A robot arm's air tube, signal cable and vacuum tube (4, 5 and 6 mm) pass down beside a belt and then lie in a coil that winds with the next joint. Something must hold them where the coil begins, or its movement would work back along the lines.

Needed: 200 a year, two in each robot.
- It hangs under a flat pad in the link. The pad has two M3 threads on one line, 9.5 and 18.5 mm behind the plane against which the lines are clamped.
- The clamp is a block 30 wide, 8 high and 9 thick. Its middle is 15.5 mm below the pad, with two M3 screws 23 mm apart and nuts behind.
- The lines pull with a few newtons, back and forth at each cycle.
- The room is clean: no flaking coat, no sharp edge at the lines.

Two faces at right angles, each with two holes, make this a plain angle. It is laser-cut from 2 mm stainless 304 and folded once, with a 2 mm inside radius. Stainless needs no coating that could flake.

The bracket is 30 mm wide, like the clamp, so the clamp is backed along its whole length. The upright leg is 20.5 mm high and ends 1 mm below the clamp. The foot is 23.5 mm long and leaves 5 mm beyond the second screw.

All four holes are 3.4 mm clearance holes. The threads are in the pad and in the nuts, since 2 mm of sheet would hold only four turns of M3. The foot points away from the lines, so its screw heads can't rub on them.

The lines lie against the leg's lower edge where they turn under the leg into the coil. Left square, as the laser cuts it, that would be a sharp edge at the lines, so it has a 0.5 mm radius on their side. The leg's face is still flat to 0.5 mm below the clamp. All other edges are deburred.

The model, in build123d:

```python
"""Coil bracket. Hangs under a link's pad, which is z = 0."""

from build123d import *

def grid(dx, dy, x=0.0, y=0.0):
    """The corners of a rectangle; two points if one side is 0."""
    return list(dict.fromkeys((x + i * dx / 2, y + j * dy / 2) for i in (-1, 1) for j in (-1, 1)))


CLEARANCE = {2.5: 2.9, 3: 3.4, 4: 4.5, 5: 5.5, 6: 6.6, 8: 9}  # ISO 273 medium
LOOP_BRACKET_T = 2
COIL_CLAMP, COIL_CLAMP_SCREWS, COIL_CLAMP_DROP, COIL_FOOT_SCREWS = (30, 9, 8), 23, 15.5, grid(9, 0, 14)  # holds the lines where they pass the belt, on a bracket under the link's pad
TOP = (Align.CENTER, Align.CENTER, Align.MAX)


def up(points, z=0.0):
    """Places on a face that looks up."""
    return [Pos(x, y, z) for x, y in points]


def facing(way, points):
    """Places on a face that looks along way."""
    return [Location(Plane(p, z_dir=way)) for p in points]


def drill(places, d, depth):
    with Locations(*places):
        Cylinder(d / 2, depth, align=TOP, mode=Mode.SUBTRACT)


def folded(points, t, radius):
    """The section of a sheet that is bent along a centre line, with that inside radius."""
    line, sides, bends = [Vector(*p) for p in points], ([], []), []
    for k, p in enumerate(line):
        before, after = (p - line[k - 1]) if k else (line[1] - p), (line[k + 1] - p) if k < len(line) - 1 else (p - line[k - 1])
        a, b = (Vector(-v.Y, v.X).normalized() for v in (before, after))
        for side, way in zip(sides, (1, -1)):
            side.append(p + (a + b) * (way * t / 2 / (1 + a.dot(b))))
            if 0 < k < len(line) - 1:
                bends.append((side[-1], radius + t * (before.cross(after).Z * way < 0)))
    with BuildSketch() as sketch:
        Polygon(*sides[1], *sides[0][::-1], align=None)
        for corner, r in bends:
            fillet(sketch.vertices().sort_by_distance(corner)[0], r)
    return sketch.sketch


t = LOOP_BRACKET_T
with BuildPart() as part:
    extrude(Plane.XZ * folded([(t / 2, -COIL_CLAMP_DROP - 5), (t / 2, -t / 2), (COIL_FOOT_SCREWS[1][0] + 5, -t / 2)], t, t), amount=COIL_CLAMP[0] / 2, both=True)
    drill(facing((-1, 0, 0), [(0, y, z) for y, z in grid(COIL_CLAMP_SCREWS, 0, y=-COIL_CLAMP_DROP)]), CLEARANCE[3], t)
    drill(up(COIL_FOOT_SCREWS), CLEARANCE[3], t)
    fillet(part.edges().filter_by(Axis.Y).group_by(Axis.Z)[0].sort_by(Axis.X)[0], 0.5)  # the lines turn under this edge; all others are deburred

result = part.part
```
